Each wheel of a crawler sits on a tapered axle end, and this piece presses it on. It bears on the wheel's outer hub face, which is flat and 64 mm across.

The tapered bore is 33.9 mm wide at that face. Its keyway also opens there and reaches 21.3 mm from the axis. When the wheel is tight, the axle's end lies 4 mm below the face. It has an M12 thread for one cap screw, M12 × 30, which should enter it by about 21 mm.

The taper needs roughly 25 kN of axial force. Water and paint debris hit the hub all day and should not run into the keyway. A fitter removes the piece to change a wheel, so he should spot it at once. 240 a year.

The piece is a thick washer, turned from 6061 bar in two chuckings and anodised red so that it is easy to find.

A spigot of 33.7 mm centres it in the wheel's bore. The spigot is 2 mm long and the axle ends 4 mm down, so the cap never touches the axle and all the screw's force goes into the hub. The flange is 72 mm across, which covers the hub face and the open end of the keyway.

The screw head sits in a 20 mm counterbore, 5 mm above the hub face. That leaves 25 mm of the screw below the face and 21 mm in the axle's thread. Outside the counterbore the cap is 15 to 16 mm thick, so it stays flat.

The highest stress is under the head: 25 kN on 111 mm² is 225 MPa, close to the 275 MPa at which 6061 yields. The screw needs a set torque. A shallow dish surrounds the head.

CAD program (build123d, mm):

```python
"""Hub cap."""

from build123d import *

LEAD = 0.5                          # lead-in chamfer of seats and spigots
CLEAR = {3: 3.4, 4: 4.5, 5: 5.5, 6: 6.6, 8: 9, 10: 11, 12: 13.5}
COUNTERBORE = {4: 8, 5: 10, 6: 11, 8: 14, 10: 17, 12: 20}
HUB_IN = -33
HUB_OUT = 8
SEAT_TAPER = 10
SEAT_ROOT = 38                                          # the cone's wide end
HUB_CAP_D, HUB_CAP_H, HUB_CAP_SEAT, HUB_CAP_DISH, HUB_CAP_DISH_DEPTH = 72, 16, 5, 50, 1


def half_section(*corners):
    """The sketch of a turned piece from corners (radius, z) or (radius, z, chamfer)."""
    points = []
    for before, corner, after in zip(corners[-1:] + corners[:-1], corners, corners[1:] + corners[:1]):
        here = Vector(corner[:2])
        points += [here + (Vector(other[:2]) - here).normalized() * corner[2] for other in (before, after)] if len(corner) > 2 else [here]
    with BuildSketch(Plane.XZ) as sketch:
        Polygon(*points, align=None)
    return sketch.sketch


def seat_r(z):
    """The radius of a wheel's cone, at z from the middle of its rim."""
    return (SEAT_ROOT - (z - HUB_IN) / SEAT_TAPER) / 2


pilot, dish = seat_r(HUB_OUT) - 0.1, HUB_CAP_H - HUB_CAP_DISH_DEPTH
with BuildPart() as cap:
    revolve(half_section((CLEAR[12] / 2, -2), (pilot, -2, LEAD), (pilot, 0), (HUB_CAP_D / 2, 0, LEAD), (HUB_CAP_D / 2, HUB_CAP_H, 2.5), (HUB_CAP_DISH / 2 + HUB_CAP_DISH_DEPTH, HUB_CAP_H),
                         (HUB_CAP_DISH / 2, dish), (COUNTERBORE[12] / 2, dish, LEAD), (COUNTERBORE[12] / 2, HUB_CAP_SEAT), (CLEAR[12] / 2, HUB_CAP_SEAT)), Axis.Z)

result = cap.part
```
